Two sealed batteries, each 181 × 77 × 167 mm and 6.1 kg, stand long side to long side on the steel deck of a mower. Something must locate their feet while a separate strap holds them down. They stand on a 3 mm rubber pad, and 4 mm foam pads, squeezed to 3 mm, go between them and whatever surrounds them. Bumps reach 3 g, so the pair can push sideways with about 360 N. The space on the deck is 199 mm across and 172 mm fore and aft, between a bulkhead's feet, the bulkhead and the rear wall. Damp gets in. The yearly need is 600.

A shallow pan does the locating: 1.5 mm DC01, laser-cut and folded up on four sides. Inside it measures 187 × 160 mm, which is the 181 × 154 mm of the two batteries plus 3 mm of squeezed foam all round. Outside it is 190 × 163 mm and fits the space.

The walls are 18 mm high. Above the floor and the rubber pad, 13.5 mm of wall is left to hold the batteries' feet, and the strap does the rest.

The walls stop 3 mm short of each corner, so the corners need no welding and let water out. Four 10 mm holes in the floor, at ±60 and ±50 mm, are for plug welds to the deck. These leave no bolt heads under the batteries.

CAD program (build123d, mm):

```python
"""Battery tray."""

from build123d import *

SUB = Mode.SUBTRACT
SIDES = (1, -1)
THIN = 1.5
BATTERY = (181, 77, 167)
TRAY_PLAY = 3
TRAY, TRAY_DEEP = (BATTERY[0] + 2 * TRAY_PLAY, 2 * BATTERY[1] + 2 * TRAY_PLAY), 18


def at_x(x):
    return Plane.YZ.offset(x)


def at_y(y):
    return Plane.XZ.offset(-y)


def at_z(z):
    return Plane.XY.offset(z)


def outline(plane, points):
    """A polygon; a third number rounds that corner."""
    with BuildSketch(plane) as sketch:
        Polygon(*[p[:2] for p in points], align=None)
        for u, v, radius in (p for p in points if len(p) > 2 and p[2]):
            fillet(sketch.vertices().sort_by_distance((u, v, 0))[0], radius)
    return sketch.sketch


def discs(plane, spots, d):
    with BuildSketch(plane) as sketch:
        with Locations(*spots):
            Circle(d / 2)
    return sketch.sketch


def folded(plane, line, t, radius=None):
    """The section of a sheet whose middle follows the line, with a bend at each corner."""
    radius, points = radius or t, [Vector(p) for p in line]
    ways = [(b - a).normalized() for a, b in zip(points, points[1:])]
    left, right = [], []
    for point, before, after in zip(points, ways[:1] + ways, ways + ways[-1:]):
        turn = before.cross(after).Z
        out = Vector(0, 0, 1).cross(before + after) * (t / 2 / (1 + before.dot(after)))
        for side, sign in ((left, 1), (right, -1)):
            corner = point + out * sign
            side.append((corner.X, corner.Y, 0 if abs(turn) < 1e-9 else radius if turn * sign > 0 else radius + t))
    return outline(plane, left + right[::-1])


def boss(z0, z1, d, spot=(0, 0), mode=Mode.ADD):
    extrude(discs(at_z(z0), spot if isinstance(spot, list) else [spot], d), z1 - z0, mode=mode)


def both(half):
    return -half, half


def pan(x, y, z, t):
    """A floor with four walls bent up; x and y are its outside."""
    floor = z[0] + t / 2
    for plane, span, long in ((at_y(y[1] - 2 * t), x, y), (at_x(x[0] + 2 * t), y, x)):
        near, far = span[0] + t / 2, span[1] - t / 2
        extrude(folded(plane, [(near, z[1]), (near, floor), (far, floor), (far, z[1])], t), long[1] - long[0] - 4 * t)


with BuildPart() as part:
    pan(both(TRAY[0] / 2 + THIN), both(TRAY[1] / 2 + THIN), (0, TRAY_DEEP), THIN)
    boss(0, THIN, 10, [(sx * 60, sy * 50) for sx in SIDES for sy in SIDES], SUB)  # plug welds

result = part.part
```
